Needed: 3,000 a year, to close the condenser end of a rotary evaporator's bearing housing and hold seal and condenser. Drips from the seal must not reach the bearing. Millimetres from the housing's end face, positive toward the condenser.

- Bearing housing: bore 62.01, end face 70 across. The bearing's outer ring lies at -12, with a wave washer, 2 thick when fitted, against it (120 N). Two M4 screws enter radially at -6, above and below, to 24.5 from the axis.
- Plastic cover: outer face at 6, opening 70.6.
- Seal: PTFE rim 55.1 x 3, inner face at 16. Its lip, up to 26.7 across, reaches back to 9 round a turning 22 mm tube.
- Condenser: glass flange 54 x 6 against the seal, then a ring spring 62 across. A nut with a 78 x 2 thread clamps them.
- Condenser's weight: 30 N.
- The axis slopes 14 to 44° down toward the bearing.
- Drips: water, ethanol, acetone.

Because the axis slopes toward the bearing, a leaking seal would feed it. So a chamber lies between them.

- **Chamber:** 48 mm bore behind the seal, closed by a 3 mm dam with a 25 mm hole. The dam stands 11.5 mm high and clears the tube by 1.5 mm. Alone, it would stop only what falls off the lip: what clings to the tube would creep down through that 1.5 mm gap to the bearing.
- **Wiper:** a PTFE washer 30 x 1 with a 21.7 mm hole, one more piece to buy. It touches the tube all round and turns that creeping liquid down into the chamber. Its groove in the dam, 30.6 mm across and 1.1 mm wide, leaves it free to follow the tube; gripped at its rim, it would brake the tube. It snaps in from the condenser's side, before the seal, past a lip 0.5 mm thick that opens to 28.5 mm. Behind the groove the dam stands 1.75 mm higher than this lip. At 44° it needs 1.6 x tan 44° = 1.55 mm, so what gets round the washer's rim spills back into the chamber and not toward the bearing.
- **Weep hole:** 3 mm, at the lowest side, 0.5 mm before the dam. It leaves through a 94 mm rim that stands 1 mm outside the cover, so drips come out in the open and not inside the housing.
- **Spigot:** 61.92 mm across and 10 mm long. It centres the flange in the bearing's own bore and leaves the washer its 2 mm.
- **Seat:** 55 mm across, 7.5 mm deep. It grips the 3 mm seal rim and still centres the glass flange. The mouth opens to 66 mm to admit the ring spring.

Apart from three holes, all of this is round about one axis, so it is turned, in 6061-T6, and anodised. The screws' threads open behind the dam, on its dry side.

CAD program (OpenSCAD, mm):

```openscad
// Seal flange. What drips from the seal gathers before a dam and leaves by a weep hole, short of the bearing.
// Z runs along the axis, away from the condenser; +X is the lowest side. The housing's end face lies at z = -54 (CARRIER_X), so 6 in the brief is z = -60 here.

$fn = 180;
eps = 0.01;

SIDES = [-1, 1];
PITCH = 0.7;  // M4
CARRIER_X = -54;
CARRIER_R = 35;
BEARING_D = 62;
BEARING_X = -42;
WAVE_H = 2;
FLANGE_SCREW_X = -48;
RIM_X = [-66, -61];
RIM_R = 47;
SEAL_X = -70;
SEAL_D = 55;
THREAD_X = -80;
THREAD_D = 78;
THREAD_PITCH = 2;
RELIEF_X = RIM_X[0] - 1.5 * THREAD_PITCH;
DAM_X = [-61.5, -58.5];
DAM_BORE = 25;
WIPER_X = [-61, -59.9];  // groove in the dam for a PTFE wiper 30 x 1
WIPER_GROOVE_D = 30.6;
WIPER_LIP_D = 28.5;  // wider than the dam's bore, so the groove spills away from the bearing
WEEP_X = -63.5;
MOUTH_D = 66;
MOUTH_X = -77.5;

FLANGE_END = BEARING_X - WAVE_H;
FLANGE_OUTSIDE = [
    [THREAD_D / 2 - 1.3, THREAD_X],
    [THREAD_D / 2, THREAD_X + 1.3],
    [THREAD_D / 2, RELIEF_X],
    [THREAD_D / 2 - 1.5, RELIEF_X],
    [THREAD_D / 2 - 1.5, RIM_X[0]],
    [RIM_R - 0.5, RIM_X[0]],
    [RIM_R, RIM_X[0] + 0.5],
    [RIM_R, RIM_X[1]],
    [CARRIER_R, RIM_X[1]],
    [CARRIER_R, CARRIER_X],
    [BEARING_D / 2 - 0.04, CARRIER_X],
    [BEARING_D / 2 - 0.04, FLANGE_END - 0.5],
    [BEARING_D / 2 - 0.5, FLANGE_END]
];
FLANGE_BORE = 48;
FLANGE_BACK = [[FLANGE_BORE / 2, FLANGE_END], [FLANGE_BORE / 2, DAM_X[1]]];
FLANGE_DAM = [
    [DAM_BORE / 2, DAM_X[1]],
    [DAM_BORE / 2, WIPER_X[1]],
    [WIPER_GROOVE_D / 2, WIPER_X[1]],
    [WIPER_GROOVE_D / 2, WIPER_X[0]],
    [WIPER_LIP_D / 2, WIPER_X[0]],
    [WIPER_LIP_D / 2, DAM_X[0]]
];
FLANGE_MOUTH = [
    [FLANGE_BORE / 2, DAM_X[0]],
    [FLANGE_BORE / 2, SEAL_X],
    [SEAL_D / 2, SEAL_X],
    [SEAL_D / 2, MOUTH_X],
    [MOUTH_D / 2, MOUTH_X],
    [MOUTH_D / 2, THREAD_X]
];

// Revolves [r, z] corners about Z.
module spin(corners) {
    rotate_extrude() polygon(corners);
}

// Blind hole up along Z, with a drill point.
module drilled(d, depth) {
    r = d / 2;
    spin([[0, -eps], [r, -eps], [r, depth], [0, depth + 0.6 * r]]);
}

module tapped(m, depth) {
    drilled(m - PITCH, depth + 3 * PITCH);
    translate([0, 0, -eps]) cylinder(d = m, h = depth + eps);
}

// seats, dam and weep hole
difference() {
    spin(concat(FLANGE_OUTSIDE, FLANGE_BACK, FLANGE_DAM, FLANGE_MOUTH));

    for (s = SIDES)
        translate([s * BEARING_D / 2, 0, FLANGE_SCREW_X])
            rotate([0, -90 * s, 0])
                tapped(4, 9);

    translate([RIM_R, 0, WEEP_X])
        rotate([0, -90, 0])
            drilled(3, 24);
}
```
